Three places in a desktop robot arm need the same connecting piece between two pivots: the elbow's push rod, a levelling link and one side of the forearm. At 2,000 arms a year that makes 6,000.

- Pivots: M2.5 screws, 80 mm apart, parallel to each other. Each piece is one side of a parallelogram, so this distance must equal the 80 mm between the pivots of the upper arm or forearm link opposite it.
- In the tightest place a flat plate lies beside each end, on opposite faces, which leaves 1.2 mm across.
- Load: up to 15 N along the line of the pivots, push or pull, when a servo stalls.
- It swings through up to 130° at low speed, dry and indoors.
- Every gram on the arm counts against its payload.
- Pupils fit it, and it should not matter which way round it goes.

Pushing is the worst case, because a long thin piece buckles sideways before it yields. In 1 mm aluminium, 8 mm wide, the buckling load is π² x 70,000 x 0.667 / 80² = 72 N, nearly five times the 15 N. Sheet of 0.5 mm would buckle at 9 N. The gap of 1.2 mm allows 1 mm with a little play, so the thickness is settled from both sides.

The ends are round about the pivots, with 2.65 mm of metal beside each 2.7 mm hole. The piece is symmetrical, so it fits either way round. It weighs just under 2 g.

Both holes are laser-cut in the same run as the outline, which keeps the 80 mm alike from piece to piece. 5052 sheet is tumbled to clear burrs that would drag on the neighbouring plates, then anodised.

The part in FreeCAD (millimetres):

```python
"""Link. Drive rod, rear levelling link and right forearm bar."""

import FreeCAD as App
import Part
from FreeCAD import Vector

SHEET = 1  # thickness
M25_HOLE = 2.7
LINK_L, LINK_W = 80, 8


def strip(x0, x1, width=LINK_W):
    """A strip along x with round ends about x0 and x1."""
    r = width / 2
    outline = Part.Wire([
        Part.LineSegment(Vector(x0, -r, 0), Vector(x1, -r, 0)).toShape(),
        Part.Arc(Vector(x1, -r, 0), Vector(x1 + r, 0, 0), Vector(x1, r, 0)).toShape(),
        Part.LineSegment(Vector(x1, r, 0), Vector(x0, r, 0)).toShape(),
        Part.Arc(Vector(x0, r, 0), Vector(x0 - r, 0, 0), Vector(x0, -r, 0)).toShape(),
    ])
    return Part.Face(outline)


def flat_link(*pivots):
    outline = strip(min(pivots), max(pivots))
    link = outline.extrude(Vector(0, 0, SHEET))
    for x in pivots:
        link = link.cut(Part.makeCylinder(M25_HOLE / 2, SHEET, Vector(x, 0, 0)))
    return link


result = flat_link(0, LINK_L)
Part.show(result)
```
